A 74 mm air cylinder in the body of a robot tool changer is open toward the robot's wrist and needs a cover that holds 6.9 bar and also centres the changer in the wrist's 80 H7 recess. The body, of aluminium, offers a recess 98 mm across and 3 mm deep, measured from its wrist face, and the cylinder opens into the recess's floor at 74.8 mm, inside six M3 threads spaced evenly on an 89 mm circle; nothing but the centring part may stand out of the wrist face, or the flanges won't meet. 300 covers are needed a year, for +5 to +60 °C.

One turned disc of 6061 does both jobs. Its flange is 2.8 mm thick and lies 0.2 mm below the wrist face, so the body itself meets the robot. The pilot, 79.98 mm across, stands 3.8 mm proud of the body and has a chamfer to find the recess. Together they make a 6.8 mm plate over the cylinder.

An O-ring in a groove of 78 mm outside diameter seals on the recess's floor. The air then pushes with 0.69 x 4,780 mm² = 3.3 kN, or 550 N on each of six M3 screws. They are countersunk, since a 3 mm high cap head would not fit in a 2.8 mm flange. The cover is anodised.

The model, in CadQuery:

```python
"""Pilot cover. z = 0 is the recess's floor, 3 mm inside the body's wrist face, and the pilot points to -z."""

from math import cos, radians, sin
import cadquery as cq

CLEARANCE = {3: 3.4, 4: 4.5, 6: 6.6}
LEAD_IN = 0.3
SUNK = 0.2  # the flange lies so far under the wrist face
RECESS_D, RECESS_DEPTH = 98, 3  # H8, takes the pilot cover
PILOT_D, PILOT_H, PILOT_CHAMFER = 79.98, 3.8, 0.8  # 80 h7
PILOT_PLAY = 0.06
FACE_GROOVE_D = 78
FACE_GROOVE_W = 2.1
FACE_GROOVE_DEPTH = 1.15
COVER_FLANGE_T = RECESS_DEPTH - SUNK
COVER_SCREW_R = 44.5
COVER_SCREW_ANGLES = range(45, 360, 60)
CSK_HEAD_D, COVER_SINK = 6.72, 0.1  # ISO 10642 M3


def polar(r, angle):
    return (r * cos(radians(angle)), r * sin(radians(angle)))


r, pilot, end = (RECESS_D - PILOT_PLAY) / 2, PILOT_D / 2, -RECESS_DEPTH - PILOT_H
section = [
    (0, 0), (r - LEAD_IN, 0), (r, -LEAD_IN), (r, LEAD_IN - COVER_FLANGE_T), (r - LEAD_IN, -COVER_FLANGE_T),
    (pilot, -COVER_FLANGE_T), (pilot, end + PILOT_CHAMFER), (pilot - PILOT_CHAMFER, end), (0, end),
]
cover = cq.Workplane("XZ").polyline(section).close().revolve(360, (0, 0, 0), (0, 1, 0))

groove = (
    cq.Workplane("XY")
    .circle(FACE_GROOVE_D / 2)
    .circle(FACE_GROOVE_D / 2 - FACE_GROOVE_W)
    .extrude(-FACE_GROOVE_DEPTH)
)
cover = cover.cut(groove)

# seen from the rear, the screw angles run the other way
rear = cq.Plane(origin=(0, 0, -COVER_FLANGE_T), xDir=(1, 0, 0), normal=(0, 0, -1))
cover = (
    cover.copyWorkplane(cq.Workplane(rear))
    .pushPoints([polar(COVER_SCREW_R, -a) for a in COVER_SCREW_ANGLES])
    .cskHole(CLEARANCE[3], CSK_HEAD_D + 2 * COVER_SINK, 90, depth=COVER_FLANGE_T)
)

result = cover
```
